Fourteen magnets turn round the stator of a small drone motor, and this ring holds them and closes their magnetic circuit. Heights are from the motor's mounting face, in mm, on its axis.
- Magnets: 6.5 high, 4.5 wide, 1.5 thick, 0.33 g each, evenly spaced, inner faces at radius 12.25, z 7.7 to 14.2. They are bonded and must be placed evenly without a separate spacer.
- Bell cap above: spigot 27.06 across from z 14.2 to 15.5, then a shoulder 29.5 across.
- Fixed motor base below: rim 29.5 across, top at z 6.7.
- Speed: up to 21,000 rpm, outdoors, open to damp air.
- Yearly need: 4,000.

The magnetic circuit calls for iron, so the ring is mild steel, turned from tube and nickel plated against damp.

It is 29.5 mm outside, flush with the cap's shoulder, and runs from z 15.5 down to 7.4. That covers the magnets by 0.3 mm and stays 0.7 mm above the base. The 27.1 mm bore is 0.04 mm wider than the spigot, which leaves room for glue.

Fourteen broached grooves, 4.58 mm wide and about 0.2 mm deep, space the magnets and stop them sliding round. About 0.8 mm of steel remains behind each.

At 21,000 rpm a magnet presses outward with 0.00033 kg x 0.013 m x 2,199² = 21 N. Fourteen of them put 14 x 21 / 2π = 47 N of tension in the ring, about 7 MPa at its thinnest section. The ring's own mass adds some 10 MPa, so strength is no concern.

The part in CadQuery (millimetres):

```python
"""Rotor ring."""

import cadquery as cq

BELL_D = 29.5
STATOR_D = 24
RING_Z0, RING_Z1, RING_BORE = 7.4, 15.5, 27.1
POLES = 14
MAGNET_W = 4.5
MAGNET_T = 1.5
AIR_GAP = 0.25
GLUE = 0.04  # play of a bonded seat
MAGNET_R = STATOR_D / 2 + AIR_GAP


def ring_bore():
    """The rotor ring's bore, with a shallow groove for each magnet."""
    return (
        cq.Workplane("XY")
        .circle(RING_BORE / 2)
        .extrude(RING_Z1)
        .polarArray(MAGNET_R + MAGNET_T / 2, 0, 360, POLES)
        .rect(MAGNET_T + GLUE, MAGNET_W + 2 * GLUE)
        .extrude(RING_Z1)
    )


ring = (
    cq.Workplane("XY", origin=(0, 0, RING_Z0))
    .circle(BELL_D / 2)
    .extrude(RING_Z1 - RING_Z0)
    .faces("<Z")
    .edges()
    .chamfer(0.3)
    .cut(ring_bore())
)

result = ring
```
